- Links a forearm-roll joint to the wrist-pitch joint beneath it; rolls ±90°.
- Datum: wrist centre, where the roll axis (z, up) meets the pitch axis (x).
- Roll joint: housing face at z = 33. Below it a 16 mm bearing stands out 1.5 (only its 10.2 mm inner ring turns), and an 8 mm shaft 2.4, with two M2 threads 4.4 apart along x. A fixed 2 mm stop pin at x = 9.7 stands out 2.3.
- Pitch joint: housing from x = -21.5 to -40, top flat at z = 11.5. M2 threads at x -26.5, y ±3.5; 2 mm pin holes at x -30.1, y ±3.5.
- Under the roll joint, the hand's parts sweep up to z = 25.5.
- The hand pitches ±45°, and turns ±90° about its own axis, which is y when the wrist is straight. Its flange starts at y = 21: a 23 mm disc with an arm whose sides run tangent from the disc to an end 16 wide, 21 from that axis, with 7 mm corners. Turned 90°, the arm points to the pitch joint's side.
- 5 N m on either joint's stop, or on the stop of the hand's own turning joint.
- One part for left and right arms; 400 a year.

The middle of the wrist belongs to the hand's moving parts, so the yoke goes round it: a plate under the roll joint, a 45° web, and a foot on the pitch joint.

It is milled from 6061-T6. The plate is 6 mm thick with its underside at z = 26.5, 1 mm above the sweep. It has a land for the bearing's inner ring, an 8 mm pilot for the shaft, two M2 screws in a well, and an arc groove that meets the stop pin at ±90°.

The web is 5.7 mm thick and about 20 mm wide. The foot's screw wells cut into it. The hand's own turning joint bends it flatwise. Even if only the 11 mm of width beside the wells counted, less the chamfers on its edges, 5 N m would give about 95 MPa, which the alloy takes easily. The roll and pitch stops twist it instead, with 3.5 N m along the web: about 20 MPa of shear in the full section. Two spring pins in the foot carry the twist, and two M2 screws hold it down. The shape is symmetrical about the xz plane, so the same piece, turned round, serves the other arm.

With the hand pitched 45° up and turned 90° towards the web, the flange's arm would run about 0.45 mm into a square lower side edge. Both edges of the web's inner 45° face are therefore chamfered, 1.2 mm at the foot and 2.2 at the plate, which leaves 0.5 mm of air.

The model, in CadQuery:

```python
"""Wrist yoke."""

import math
import cadquery as cq

RANGES = {"J5": (-90, 90)}
CLEAR = {2: 2.2, 3: 3.4, 4: 4.5}
COUNTERBORE = {2: 4.2, 3: 6.2, 4: 8}
DOWEL_D = 2
DOWEL_DEPTH = 3.2
MODULE_D, MODULE_FLATS = 25, 23
FLAT_HOLE_Z, FLAT_HOLE_PITCH = 5, 7
FLAT_GRIP = 5
DOWEL_ROW = 3.6  # from the screws in a housing's flat to the two pins beside them
BEARING_BORE = 8
GAP = 0.5  # between the housing and the piece that it carries
LAND_D, LAND_DEPTH, RELIEF_D, RELIEF_DEPTH = 11.2, 1, 17.2, 1.3  # the lower bearing stands out into that piece, whose land bears on the inner ring
ROTOR_STUB = 0.9
ROTOR_SPOTS, ROTOR_WELL_D = [(-2.2, 0), (2.2, 0)], 10
ROTOR_GRIP = 4
PIN_D = 2
PIN_R = 9.7
GROOVE_W, GROOVE_DEPTH = 2.5, 2.5  # stop groove; its floor clears the longest pin of ISO 8734
PILOT_ROOM = 0.4  # under the rotor's end, so that the screws clamp the inner rings even at the narrowest width of ISO 492
PILOT_DEPTH, PILOT_LEAD_IN = LAND_DEPTH + ROTOR_STUB + PILOT_ROOM, 0.2
PLATE_T = 6
J5_FACE, J6_FACE = 33, 21.5
YOKE_KNEE, YOKE_HEEL, YOKE_HALF = -14.5, -12.5, 9  # where its 45 degree faces leave the plate
YOKE_END, YOKE_TOE = -33, 18
YOKE_SLOPE_HALF = 9  # half the width that the inner 45 degree face keeps between its chamfers


def tangent_point(radius, x, y):
    """Where the upper tangent from (x, y) touches a circle about the origin."""
    angle = math.atan2(y, x) + math.acos(radius / math.hypot(x, y))
    return radius * math.cos(angle), radius * math.sin(angle)


def groove_arc(joint):
    """Start and end of the stop groove's centre line, so that the pin meets its ends at the ends of the range."""
    first, last = RANGES[joint]
    play = math.degrees((GROOVE_W - PIN_D) / 2 / PIN_R)
    return -last + play, -first - play


def polar(radius, degrees):
    angle = math.radians(degrees)
    return radius * math.cos(angle), radius * math.sin(angle)


YOKE_TOP = J5_FACE - GAP
YOKE_OUTER_SLOPE = [(YOKE_KNEE, YOKE_TOP), (YOKE_KNEE - YOKE_TOP + YOKE_TOE, YOKE_TOE)]
YOKE_INNER_SLOPE = [(-J6_FACE, YOKE_TOP - PLATE_T - J6_FACE - YOKE_HEEL), (YOKE_HEEL, YOKE_TOP - PLATE_T)]

foot = MODULE_FLATS / 2

# a circle with an arm along -x whose sides are tangent to it
x, y = tangent_point(MODULE_D / 2, -YOKE_END, YOKE_HALF)
yoke = (
    cq.Workplane("XY", origin=(0, 0, foot))
    .moveTo(-x, y)
    .lineTo(YOKE_END, YOKE_HALF)
    .lineTo(YOKE_END, -YOKE_HALF)
    .lineTo(-x, -y)
    .threePointArc((MODULE_D / 2, 0), (-x, y))
    .close()
    .extrude(YOKE_TOP - foot)
    .edges("|Z and <X")
    .fillet(1.5)
)

side_profile = (
    cq.Workplane("XZ")
    .polyline([
        (MODULE_D, YOKE_TOP), *YOKE_OUTER_SLOPE, (YOKE_END, YOKE_TOE), (YOKE_END, foot), (-J6_FACE, foot),
        *YOKE_INNER_SLOPE, (MODULE_D, YOKE_TOP - PLATE_T),
    ])
    .close()
    .extrude(MODULE_FLATS / 2, both=True)
)
yoke = yoke.intersect(side_profile)

# chamfers along the inner slope, to pass the hand's flange
slope_x, slope_z = YOKE_INNER_SLOPE[0]
slope = cq.Plane(origin=(slope_x, 0, slope_z), xDir=(0, 1, 0), normal=(1, 0, 1))
for side in (1, -1):
    yoke = yoke.cut(
        cq.Workplane(slope)
        .polyline([(side * (YOKE_SLOPE_HALF - 1), -1), (side * (YOKE_SLOPE_HALF + 4), -1), (side * (YOKE_SLOPE_HALF + 4), 4)])
        .close()
        .extrude(math.dist(*YOKE_INNER_SLOPE))
    )

# a land for the lower inner ring, and the rotor's pilot
top = cq.Workplane("XY", origin=(0, 0, YOKE_TOP))
yoke = (
    yoke.cut(top.circle(RELIEF_D / 2).extrude(-LAND_DEPTH))
    .cut(top.circle(RELIEF_D / 2).circle(LAND_D / 2).extrude(-RELIEF_DEPTH))
    .cut(top.circle(BEARING_BORE / 2).extrude(-PILOT_DEPTH))
    .cut(cq.Workplane(obj=cq.Solid.makeCone(
        BEARING_BORE / 2, BEARING_BORE / 2 + PILOT_LEAD_IN, PILOT_LEAD_IN,
        pnt=cq.Vector(0, 0, YOKE_TOP - LAND_DEPTH - PILOT_LEAD_IN),
    )))
)

# two screws at the bottom of a well
well = cq.Workplane("XY", origin=(0, 0, YOKE_TOP - ROTOR_GRIP)).circle(ROTOR_WELL_D / 2).extrude(-PLATE_T)
yoke = yoke.cut(top.pushPoints(ROTOR_SPOTS).circle(CLEAR[2] / 2).extrude(-ROTOR_GRIP)).cut(well)

# stop groove
start, end = groove_arc("J5")
middle = (start + end) / 2
inner, outer = PIN_R - GROOVE_W / 2, PIN_R + GROOVE_W / 2
groove = (
    cq.Workplane("XY", origin=(0, 0, YOKE_TOP))
    .moveTo(*polar(outer, start))
    .threePointArc(polar(outer, middle), polar(outer, end))
    .tangentArcPoint(polar(inner, end), relative=False)
    .threePointArc(polar(inner, middle), polar(inner, start))
    .tangentArcPoint(polar(outer, start), relative=False)
    .close()
    .extrude(-GROOVE_DEPTH)
)
yoke = yoke.cut(groove)

# the two screws and the two pins that go into the flat of the next housing
spots = [(0, -FLAT_HOLE_PITCH / 2), (0, FLAT_HOLE_PITCH / 2)]
screw_x = -J6_FACE - FLAT_HOLE_Z
screws = cq.Workplane("XY", origin=(screw_x, 0, foot)).pushPoints(spots).circle(CLEAR[2] / 2).extrude(FLAT_GRIP)
heads = cq.Workplane("XY", origin=(screw_x, 0, foot + FLAT_GRIP)).pushPoints(spots).circle(COUNTERBORE[2] / 2).extrude(MODULE_D)
dowels = cq.Workplane("XY", origin=(screw_x - DOWEL_ROW, 0, foot)).pushPoints(spots).circle(DOWEL_D / 2).extrude(DOWEL_DEPTH)
yoke = yoke.cut(screws).cut(heads).cut(dowels)

result = yoke
```
